A robot's base axis turns a little more than once, so its end stop has to travel. Your piece is the part that travels: a dog on the turning column pushes it along a channel until it crushes a steel cup at either end.

Measure x from the robot's axis and z from its foot. The channel spans x = 254 to 294, with its floor at z = 133 and a lid at z = 169.2. It is 332 mm long. A cup 75 mm long stands at each end, centred on x = 274, z = 153. Travel is 58 mm each way from the middle.

The dog sweeps radii 222 to 248, from z = 153 upward, and widens above z = 173. Inside x = 254 the housing's ledge lies at z = 151. In a crash the dog pushes with 60 kN at radius 235. It gets greasy and dusty in there. We make 400 robots a year, each with one.

The channel leaves 332 − 2 × 75 − 2 × 58 = 66 mm for the slider's length. Its body is 39.6 mm wide and 36 mm high, so it has 0.2 mm of play beside each wall and under the lid.

A finger reaches inward to x = 223, into the dog's path. It is 16 mm thick, from z = 153 to 169, and so passes 2 mm over the ledge and 4 mm under the wide part of the dog.

The finger's root lies 19 mm from the middle of the dog's face. With a width of 30 mm it bends to 60,000 × 19.2/(16 × 30²/6) = 480 MPa. That rules out mild steel, so it is quenched and tempered 42CrMo4. Corners of 4.5 mm radius ease the stress at the root.

It is milled from one squared block, with no joint to break, then tumbled and oiled.

CAD program (OpenSCAD, mm):

```openscad
// Stop slider.

$fn = 96;

LEAD = 0.5;

DOG_R = [222, 248];
FINGER_W = 30;
FINGER_Z = [153, 169];
CHANNEL_X = [254, 294];
CHANNEL_Z = 133;
SLIDER_L = 66;
SLIDER_PLAY = 0.2;

SLIDER_X = [DOG_R[0] + 1, CHANNEL_X[1] - SLIDER_PLAY];
SHOULDER_X = CHANNEL_X[0] + SLIDER_PLAY;

// A milled pocket with round corners, centred on the origin, its floor at z = 0.
module pocket(length, width, depth, radius) {
    linear_extrude(depth + LEAD)
        offset(r = radius)
            square([length - 2 * radius, width - 2 * radius], center = true);
}

module blank() {
    translate([SLIDER_X[0], -SLIDER_L / 2, CHANNEL_Z])
        cube([SLIDER_X[1] - SLIDER_X[0], SLIDER_L, FINGER_Z[1] - CHANNEL_Z]);
}

// step under the finger
module step() {
    translate([SHOULDER_X - 20, 0, CHANNEL_Z - LEAD])
        pocket(40, SLIDER_L + 24, FINGER_Z[0] - CHANNEL_Z, 11);
}

// side of the finger
module finger_side(side) {
    translate([SHOULDER_X - 18, side * (FINGER_W / 2 + 11), FINGER_Z[1] - 17])
        pocket(36, 22, 17, 4.5);
}

difference() {
    blank();
    step();
    for (side = [-1, 1])
        finger_side(side);
}
```
